- Gives a touch screen a flat seat on the open rim of a thin ABS tub on a robot's chest. Datum: the middle of the rim.
- Tub: rim 388 by 229 mm outside with 15 mm corners, wall about 3 mm.
- Screen: glass 364 by 209 mm, flush with the back of its bezel. The electronics box behind is 200 by 130 mm.
- Four metal ears lie on the bezel's back at x = ±187, y = ±55. They are 12 mm high, reach out to x = 190, and with their screw heads stand 3.4 mm proud.
- Two 4 mm pins stand out of the bezel's back by 3 mm at x = ±188, y = 0, and must place the screen.
- Load: 30 N of touch, pressing inward.
- Visible at the edge; indoors; 100 a year.

The tub's 3 mm wall is too narrow to seat a screen on, so this is a flat frame bonded over it. ABS bonds well to an ABS tub and takes the same paint. Routed from 3 mm sheet, it comes out flat without a mould. A laser would melt the edge, and ABS gives off hydrogen cyanide when it burns. A 3 mm cutter leaves 1.5 mm radii in the slots' corners, which still clear the ears by almost 0.4 mm.

Its outside matches the rim, 388 by 229 mm. The opening is 352 by 193 mm, so the glass overlaps the frame by 6 mm at the sides and 8 mm above and below, and the box passes freely.

The ears and their screw heads would hold the screen off its seat. Slots 14 mm high run out from the opening to x = ±190.5 to clear them, and leave 3.5 mm of frame outside. Two 4.3 mm holes take the pins with a little play.

The part in build123d (millimetres):

```python
"""Housing flange. Bonded flush on the housing's rim; the screen seats on it."""

from build123d import *

LEFT = 1
RIGHT = -1
SIDES = (LEFT, RIGHT)
SOCKET = 0.15
BEZEL_W = 390
BEZEL_H = 231
BEZEL_R = 16
WINDOW_R = 4
HOUSING_FLANGE = (19, 3)  # from the bezel's edge to the opening, and thickness; the flange itself is 1 narrower
PEG_D = 4
PEG_X = 188
SCREEN_EARS = (374, 110)
CUT = Mode.SUBTRACT


def punch(d, points):
    """Round holes, to be taken from a plate's sketch."""
    return Compound([Face(Wire.make_circle(d / 2, Plane((x, y, 0)))) for x, y in points])


def turned_round(points, y=0):
    """Points of the left side, and the same turned half round to the right."""
    return [(side * u, y + side * v) for side in SIDES for u, v in points]


wide, thick = HOUSING_FLANGE
with BuildPart() as part:
    with BuildSketch():
        RectangleRounded(BEZEL_W - 2, BEZEL_H - 2, BEZEL_R - 1)
        RectangleRounded(BEZEL_W - 2 * wide, BEZEL_H - 2 * wide, WINDOW_R, mode=CUT)
        with Locations(*[(0, way * SCREEN_EARS[1] / 2) for way in (1, -1)]):
            Rectangle(SCREEN_EARS[0] + 7, 14, mode=CUT)  # room for the screen's ears
        add(punch(PEG_D + 2 * SOCKET, turned_round([(PEG_X, 0)])), mode=CUT)
    extrude(amount=thick)

result = part.part
```
